Design the shelf that holds a safety laser scanner in the corner of a mobile robot's base, in dry halls; 200 are needed a year. The scanner weighs 280 g, has a 60 × 60 mm foot with two M5 threads 40 mm apart along the vehicle, and its axis stands 96 mm out from an upright steel plate, which offers two M6 threads 36 mm apart, 30 mm below the scanner's foot. Its beam must be set level along the vehicle after welding has pulled the frame a little, and a cover leaves 150 mm of room out from the plate.

The load is tiny, but a scanner that looks metres ahead must not nod. One strip of 3 mm DC01, 60 mm wide and folded once, is enough: the scanner's 2.75 N at 96 mm bends shelf and leg by about 0.04°, or some 4 mm at 5 m.

The shelf is 128 mm long, so it carries the whole foot, with two Ø5.5 holes at 96 mm. The leg goes 45 mm down the plate. Its two M6 holes are upright slots with 4 mm between centres. They let the bracket rise or sink by 2 mm, and one side more than the other, which levels the beam along the vehicle. Across the vehicle the fold itself sets the angle.

The inside radius is 3 mm, equal to the sheet. The laser cuts the blank with all its holes, so a single bend finishes the form; tumbling breaks the edges and zinc protects them.

The model, in CadQuery:

```python
"""Scanner bracket. The shelf's top is z = 0 and the leg lies on the side member at y = 0; the slots set the scanner level."""

import cadquery as cq

CLEAR = {3: 3.4, 4: 4.5, 5: 5.5, 6: 6.6, 8: 9.0, 10: 11.0}
PLATE_T = 8
MEMBER_Y = 170
MEMBER_OUT = MEMBER_Y + PLATE_T / 2
SCANNER_Y = 270
BRACKET_T = 3
BRACKET_W = 60
BRACKET_LEG = 45
BRACKET_SLOT = 4
BRACKET_REACH = SCANNER_Y - MEMBER_OUT + 32
SCANNER_HOLES, BRACKET_HOLES = [(-20, 0), (20, 0)], [(-18, 30), (18, 30)]


def moved(spots, x, y):
    return [(a + x, b + y) for a, b in spots]


t, reach = BRACKET_T, SCANNER_Y - MEMBER_OUT
bracket = (
    cq.Workplane("YZ")
    .moveTo(0, -BRACKET_LEG)
    .lineTo(t, -BRACKET_LEG)
    .lineTo(t, -2 * t)
    .tangentArcPoint((2 * t, -t), relative=False)
    .lineTo(BRACKET_REACH, -t)
    .lineTo(BRACKET_REACH, 0)
    .lineTo(2 * t, 0)
    .tangentArcPoint((0, -2 * t), relative=False)
    .close()
    .extrude(BRACKET_W / 2, both=True)
)
bracket = (
    bracket.copyWorkplane(cq.Workplane("XY"))
    .pushPoints(moved(SCANNER_HOLES, 0, reach))
    .hole(CLEAR[5], t)
)
slots = (
    cq.Workplane("XZ")
    .pushPoints([(x, -down) for x, down in BRACKET_HOLES])
    .slot2D(BRACKET_SLOT + CLEAR[6], CLEAR[6], 90)
    .extrude(t, both=True)
)

result = bracket.cut(slots)
```
